- Job: carries a belt's drive into the wrist reducer of a robot, at 3,000 rpm and up to 0.96 N m.
- What sits on it, in mm from the pulley's outer end:
  - 0 to 14: pulley, bore 8, with a 3 x 3 x 10 key
  - 16 to 21: ball bearing 8 x 16 x 5
  - 21.5 to 24.5: lip seal for a 10 mm shaft, with grease behind it
  - 25 to 37: the reducer's cam hub, bore 8, same key
  - 37 to 53.7: loose spacer, bore 6.1
  - 54 to 59: ball bearing 6 x 13 x 5
- The cam's thrust toward the far end must go through the spacer into the last bearing.
- The belt pulls sideways at 7 mm, on a pulley of 11.5 mm pitch radius.
- 300 a year.

Everything here is fixed by what slides on, so the work is in the order of diameters. The shaft is 59 mm long, turned from C45: 8 mm for pulley and first bearing, a 10 mm collar from 21 to 25, 8 mm for the cam, then 6 mm to the tip. The collar is the largest diameter, so parts go on from both ends. It also locates bearing and cam, and the seal runs on it. Soft and only turned, it wouldn't be fit for that: at 3,000 rpm the lip would wear a groove, and the turning marks could pump grease past it. The collar is therefore induction hardened to at least 45 HRC, then plunge-ground to 10 mm at Ra 0.2 to 0.8. It is hardened before the keyways are milled, because the cam's begins only 1 mm from the collar and its edges could crack in the quench.

The step down to 6 mm comes at 36.8, 0.2 mm inside the cam's end. The spacer therefore bears on the cam and not on the shaft's shoulder.

Both keyways are 1.8 mm deep and lie on the same side, so one clamping mills them. At 0.96 N m the key sees 240 N on about 7 by 1.2 mm, or 29 MPa. That is little for C45, so the keyways need no hardening.

The part in build123d (millimetres):

```python
"""Input shaft of the wrist reducer (J5). z runs toward the 6 mm tip; the pulley's outer end lies at z = -27."""

from math import dist
from typing import NamedTuple
from build123d import *

LEAD = 0.5  # lead-in chamfer, and the break on a cut edge that a hand meets


class Gear(NamedTuple):
    """A housed strain wave cup unit. z = 0 is the flange's face on the input side."""
    size: int
    ratio: int
    rated: float
    peak: float
    flange: float
    thick: float
    body: float
    up: float  # output face
    down: float  # input face
    out: float  # output diameter
    proud: float  # output above the housing
    bore: float
    teeth: float  # pitch diameter
    width: float
    recess: float  # pilot for the motor adapter
    mount: tuple  # circle, count, thread
    output: tuple
    inlet: tuple
    grams: int
    seams: tuple = ()  # where the rings of its housing meet


class Servo(NamedTuple):
    """An AC servo with brake and encoder. z = 0 is its face, and its plug lies on +x."""
    watts: int
    torque: float
    brake: float
    frame: float
    corner: float
    length: float
    flange: float
    pilot: float
    mount: tuple  # circle, count, thread
    shaft: float
    tip: float
    key: tuple  # width, length, depth in the shaft
    end: int  # thread in the tip
    plug: tuple  # height, width, length
    magnets: tuple  # diameter, length
    grams: int


GEAR_17 = Gear(17, 80, 22, 43, 79, 8, 63, 32, 5, 42, 3, 11, 43.2, 6.5, 48, (71, 6, 4), (28, 6, 4), (55.5, 8, 3), 460)
SERVO_100 = Servo(100, 0.32, 0.32, 40, 54, 95, 5, 30, (46, 2, 4), 8, 25, (3, 10, 1.8), 3, (10, 14, 13), (20, 28), 540)
PULLEY_L = 14
BEARING_686 = (6, 13, 5)
BEARING_688 = (8, 16, 5)
INPUT_SEAL = (10, 17, 3)
J5_OUT_Y = -32
J5_MOTOR_Y = -66
INPUT_COVER_T = 7.5
INPUT_COLLAR = INPUT_SEAL[0]  # the seal's track: induction hardened to at least 45 HRC, then plunge-ground to Ra 0.2 to 0.8


def broken(profile):
    """A profile's points; a corner given as (r, z, c) is chamfered by c."""
    points = []
    for k, (r, z, *c) in enumerate(profile):
        for other in (profile[k - 1], profile[(k + 1) % len(profile)]) if c else ():
            f = c[0] / dist((r, z), other[:2])
            points.append((r + (other[0] - r) * f, z + (other[1] - z) * f))
        points += [] if c else [(r, z)]
    return points


def outline(points, blend=0):
    with BuildSketch() as shape:
        with BuildLine():
            Polyline(*points, close=True)
        make_face()
        if blend:
            fillet(shape.vertices(), blend)
    return shape.sketch


def slot(length, width, angle=0):
    with BuildSketch() as shape:
        SlotOverall(length, width, rotation=angle)
    return shape.sketch


def turned(profile, blend=0):
    with BuildPart() as solid:
        with BuildSketch(Plane.XZ) as section:
            add(outline(broken(profile)))
            if blend:
                fillet([v for v in section.vertices() if v.X > 0.1], blend)
        revolve(axis=Axis.Z)
    return solid.part


def prism(shape, plane, start, end):
    with BuildPart() as solid:
        with BuildSketch(plane.offset(start)):
            add(shape)
        extrude(amount=end - start, dir=plane.z_dir)
    return solid.part


def put(shape, *places, mode=Mode.ADD):
    with Locations(*places or [Pos()]):
        add(shape, mode=mode)


def cut(shape, *places):
    put(shape, *places, mode=Mode.SUBTRACT)


J5_PULLEY_Z = -(J5_OUT_Y - GEAR_17.up - J5_MOTOR_Y) - SERVO_100.tip
J5_BEARING_Z = -GEAR_17.down - INPUT_COVER_T + 1.5
J5_CAM_FROM, J5_CAM_TO = -2, 10
J5_KEYS = (J5_PULLEY_Z + PULLEY_L / 2, (J5_CAM_FROM + J5_CAM_TO) / 2)
J5_SHAFT_PROFILE = [(0, J5_PULLEY_Z), (BEARING_688[0] / 2, J5_PULLEY_Z, LEAD), (BEARING_688[0] / 2, J5_BEARING_Z + BEARING_688[2]), (INPUT_COLLAR / 2, J5_BEARING_Z + BEARING_688[2], 0.3),
                    (INPUT_COLLAR / 2, J5_CAM_FROM), (BEARING_688[0] / 2, J5_CAM_FROM), (BEARING_688[0] / 2, J5_CAM_TO - 0.2), (BEARING_686[0] / 2, J5_CAM_TO - 0.2), (BEARING_686[0] / 2, GEAR_17.up, LEAD), (0, GEAR_17.up)]


def keyway(shaft, key, z):
    """A key's room in a shaft along z, on its +x side."""
    return prism(Pos(0, z) * slot(key[1], key[0], 90), Plane.YZ, shaft / 2 - key[2], shaft)


with BuildPart() as shaft:
    put(turned(J5_SHAFT_PROFILE))
    for z in J5_KEYS:
        cut(keyway(SERVO_100.shaft, SERVO_100.key, z))

result = shaft.part
```
